When the doors of a transformer bay stand open, a loose wooden bar across the doorway warns people off, and a hook at each end holds it. The bar is 25 mm thick, 50 mm high and 860 mm long, weighs about 5 N, and must lift straight up and out by hand when the transformer is exchanged. Each hook sits on the inner face of an upright steel flange 50 mm wide, whose free edge is also the edge of the clear doorway; the hook's middle is 10 mm from that edge, and nothing may stand out into the doorway, because the transformer passes through it. The bay is ventilated with outside air, and 800 hooks are needed a year.

A bar that only rests and lifts out needs no more than an open J. The hook is a strip of 2.28 mm S235 sheet, laser-cut and bent twice, which can be welded to the flange and painted with it.

- **Width:** 20 mm. With its middle 10 mm from the flange's edge, the hook ends flush with the doorway and cannot catch the transformer.
- **Seat:** 30.6 mm between back and lip. The inside bend radii take 2.28 mm at each side, which leaves a flat of 26 mm, so the 25 mm bar sits flat and does not ride up on a bend.
- **Lip:** 28 mm high. It holds the bar from being pushed inward, while the upper 22 mm of the bar stays free to grip.
- **Back:** 45 mm high, for the weld to the flange.

The model, in OpenSCAD:

```openscad
// Barrier hook.

$fn = 96;

SKIN = 2.28;
BARRIER_W = 25;

reach = BARRIER_W + 3 * SKIN + 1;
width = 20;
back_top = 45;
front_top = 28;
eps = 0.01;

// A rectangle from one corner to the other, its two lower corners rounded.
module trough(from, to, r) {
    hull() {
        for (x = [from[0] + r, to[0] - r])
            translate([x, from[1] + r]) circle(r);
        translate([from[0], to[1] - 1]) square([to[0] - from[0], 1]);
    }
}

// The section of the bent sheet, in (y, z).
module section() {
    difference() {
        trough([0, -SKIN], [reach + SKIN, back_top], 2 * SKIN);
        trough([SKIN, 0], [reach, back_top + eps], SKIN);
        // The front leg is shorter than the back.
        translate([reach - eps, front_top])
            square([SKIN + 2 * eps, back_top - front_top + eps]);
    }
}

rotate([90, 0, 90])
    linear_extrude(height = width, center = true)
        section();
```
